- **Purpose:** load surface of a mobile robot, on which two exchangeable pallets are located and clamped.
- **Datum:** x from the centreline, y from the front cover's outer face, mm.
- **Frame below:** 30 mm tubes in one plane, lengthwise at x = ±213, across at y = 17 and 438. M5 nuts at x = ±213, y = 50, 230 and 405. The covers' outer faces are at x = ±230; the deck may run back to y = 455.
- **Pallets:** 4 mm thick, flat on the deck, each on two 6 mm dowels, which must not stand above it: (188, 40) and (48, 280); (−28, 40) and (−168, 280).
- **Clamps:** M5 screws from above at (0, 33), (0, 287) and (−22, 165). No access from below.
- **Load:** 200 N anywhere. Hands touch the edges.
- **Number:** 10 a year.

The pallets need a flat face, firm dowels and threads that work from above. That points to a solid plate rather than folded sheet: 6061, 460 × 455 × 6 mm, laser cut, with holes finished in a jig and edges broken on the router.

Six millimetres is set by stiffness and thread. With 200 N in the middle of the 426 mm span, the plate as a beam bends 0.6 mm at 8 MPa. At 4 mm it would bend 1.9 mm, and an M5 thread would have only five turns. At 6 mm the clamp screws go straight into the plate, with no loose nuts underneath.

The dowel holes are 5.98, a press fit. A 10 mm dowel fills the plate and stands 4 mm proud, flush with the pallet. Six countersunk M5 screws hold the deck to the tubes, so no head keeps a pallet from lying flat.

The part in build123d (millimetres):

```python
"""Deck, drawn where it stands in the robot: the front cover's outer face, the brief's y = 0, is at y = -325 here, and the deck's top is at z = 788, above the ground."""

from build123d import *

Z = Vector(0, 0, 1)
DOWN = (Align.CENTER, Align.CENTER, Align.MAX)
FLIP = Rot(180, 0, 0)
CLEAR = {3: 3.4, 4: 4.5, 5: 5.5, 6: 6.6, 8: 9, 10: 11}  # ISO 273 medium
SHEET = 2
DOWEL_FIT = 0.02


def lifted(places, height):
    return [place * Pos(0, 0, height) for place in places]


def flipped(places):
    return [place * FLIP for place in places]


def grid(xs, ys, z=0):
    return [Pos(x, y, z) for x in xs for y in ys]


def both(value):
    return (value, -value)


MODULE_FRONT = -325
DECK_X = 230
DECK_REAR = 130
DECK_Z = 788
DECK_T = 6
TUBE = 30
FRAME_X = DECK_X - SHEET - TUBE / 2
FRAME_TOP = DECK_Z - DECK_T
DECK_SCREWS = grid(both(FRAME_X), (-275, -95, 80), DECK_Z)
PALLET, PALLET_X, PALLET_Y = (200, 270, 4), 108, -165
PALLET_CLAMPS = [Pos(0, PALLET_Y + y, DECK_Z + PALLET[2]) for y in both(127)]
PALLET_PINS = [Pos(x + dx, PALLET_Y + dy, FRAME_TOP) for x in both(PALLET_X) for dx, dy in ((80, -120), (-60, 120))]  # a pallet fits one way round only
PALLET_KNOB = Pos(-22, -160, DECK_Z + PALLET[2])


def patch(x0, x1, y0, y1, radius=0, plane=Plane.XY):
    with BuildSketch() as sketch:
        with Locations(((x0 + x1) / 2, (y0 + y1) / 2)):
            RectangleRounded(abs(x1 - x0), abs(y1 - y0), radius) if radius else Rectangle(abs(x1 - x0), abs(y1 - y0))
    return plane * sketch.sketch


def block(x0, x1, y0, y1, z0, z1, radius=0, mode=Mode.ADD):
    extrude(patch(x0, x1, y0, y1, radius, Plane.XY.offset(z0)), z1 - z0, dir=Z, mode=mode)


def drill(places, d, depth):
    with Locations(*places):
        Cylinder(d / 2, depth, align=DOWN, mode=Mode.SUBTRACT)


def sunk_hole(places, d, head, depth):
    drill(places, d, depth)
    with Locations(*places):
        Cone(d / 2, head / 2, (head - d) / 2, align=DOWN, mode=Mode.SUBTRACT)


def countersink(places, d, depth, tapped=False):
    """For ISO 10642 heads, 2.24 d across."""
    sunk_hole(places, d if tapped else CLEAR[d], 2.24 * d, depth)


with BuildPart() as deck:
    block(-DECK_X, DECK_X, MODULE_FRONT, DECK_REAR, FRAME_TOP, DECK_Z, 3)
    countersink(DECK_SCREWS, 5, DECK_T)
    drill(lifted([*PALLET_CLAMPS, PALLET_KNOB], -PALLET[2]), 5, DECK_T)
    drill(flipped(PALLET_PINS), 6 - DOWEL_FIT, DECK_T)

result = deck.part
```
